The idle end of a pool robot's scrubbing roller has a spring-loaded plunger. Pushing it back frees the roller from its socket, without tools. This part closes the roller's tube and houses the plunger.

Positions are measured from the tube's end face, outward positive:
- Tube bore 25 mm; the rubber mats round it are 35 mm across, end at 0 and must be kept in.
- Plunger: a collar of 13.4 mm from +0.8 to +3.8, and behind it a 7 mm stem that ends at -24.5. A washer of 9 mm and a screw on the stem's end stop it from flying out.
- The plunger's tip reaches 5.3 mm into the socket, whose mouth is at +4.
- Spring: 11 mm outside, 22.8 mm long when fitted, pushing on the collar with about 7 N.

It works in gritty pool water. 60,000 pieces a year.

Three stepped bores on one axis do the work, and a single core pin can form them from the outer end.

The first is 14.2 mm wide at its mouth and guides the collar with 0.4 mm a side there and 0.3 mm at its floor, so that grit does not jam it. Its floor stops the collar after 6.5 mm. The tip needs 5.3 mm to leave the socket, so 1.2 mm is to spare.

The second, which narrows from 12 to 11.7 mm, holds the spring. It ends at -22, which gives the spring its 22.8 mm under the collar. The last is a 7.4 mm hole for the stem, through a floor 2.5 mm thick; the washer bears on the back of that floor.

Round this cup is a ring-shaped plug, 14 mm long, which is glued into the tube. A flange of 38 mm covers the ends of the mats.

The whole is one ASA moulding, parted under the flange, with walls of about 2 to 3 mm.

CAD program (FreeCAD, mm):

```python
"""Roller sprung end. z runs outward along the axis from the roller's middle; the tube's end face is at z = CORE_X."""

import math
import FreeCAD as App
import Part
from FreeCAD import Vector

WALL = 3
THIN_WALL = 2.5
DRAFT = 1
LEAST_DRAFT = 0.6
RUN = 0.2
ROLLER_X = 113
CORE_X = 110
CORE_BORE_R = 12.5
ROLLER_CAP_D = 38
ROLLER_PLUG_L = 14
SOCKET_X = 114
PLUNGER_D, PLUNGER_STEM_D, PLUNGER_SEAT_X, PLUNGER_TRAVEL = 13.4, 7, 88, 6.5
SPRING_D = 11
PLUNGER_COLLAR_X = SOCKET_X - RUN - WALL


def lean(height, draft=DRAFT):
    return abs(height) * math.tan(math.radians(draft))


def pin(d, z0, z1, draft=DRAFT):
    """A round boss or core pin, d across at z0, that narrows toward z1 (widens, if draft is negative)."""
    base, axis = Vector(0, 0, z0), Vector(0, 0, math.copysign(1, z1 - z0))
    if not draft:
        return Part.makeCylinder(d / 2, abs(z1 - z0), base, axis)
    return Part.makeCone(d / 2, d / 2 - lean(z1 - z0, draft), abs(z1 - z0), base, axis)


def roller_cap():
    """Flange and plug, which both ends of the roller have."""
    plug, end = CORE_BORE_R - 0.05, CORE_X - ROLLER_PLUG_L
    rim, r = ROLLER_CAP_D / 2, 1
    mid = r * math.sqrt(0.5)
    top = Part.LineSegment(Vector(0, 0, ROLLER_X), Vector(rim - r, 0, ROLLER_X)).toShape()
    corner = Part.Arc(Vector(rim - r, 0, ROLLER_X),
                      Vector(rim - r + mid, 0, ROLLER_X - r + mid),
                      Vector(rim, 0, ROLLER_X - r)).toShape()
    rest = Part.makePolygon([Vector(x, 0, z) for x, z in [
        (rim, ROLLER_X - r), (rim, CORE_X), (plug, CORE_X), (plug - lean(ROLLER_PLUG_L, LEAST_DRAFT), end + 0.6),
        (plug - 0.7, end), (plug - 2, end), (plug - 2.3, CORE_X), (0, CORE_X), (0, ROLLER_X)]])
    profile = Part.Face(Part.Wire([top, corner] + rest.Edges))
    return profile.revolve(Vector(0, 0, 0), Vector(0, 0, 1), 360)


bore = PLUNGER_D + 4 * RUN
cap = roller_cap().fuse(pin(bore + 3.8, CORE_X + 1, PLUNGER_SEAT_X - THIN_WALL, draft=LEAST_DRAFT))
cap = cap.cut(pin(bore, ROLLER_X + 1, PLUNGER_COLLAR_X - PLUNGER_TRAVEL, draft=LEAST_DRAFT))  # its floor stops the plunger
cap = cap.cut(pin(SPRING_D + 1.2, ROLLER_X + 1, PLUNGER_SEAT_X, draft=LEAST_DRAFT))
cap = cap.cut(pin(PLUNGER_STEM_D + 2 * RUN, PLUNGER_SEAT_X + 1, PLUNGER_SEAT_X - 4, draft=0))

result = cap.removeSplitter()
Part.show(result)
```
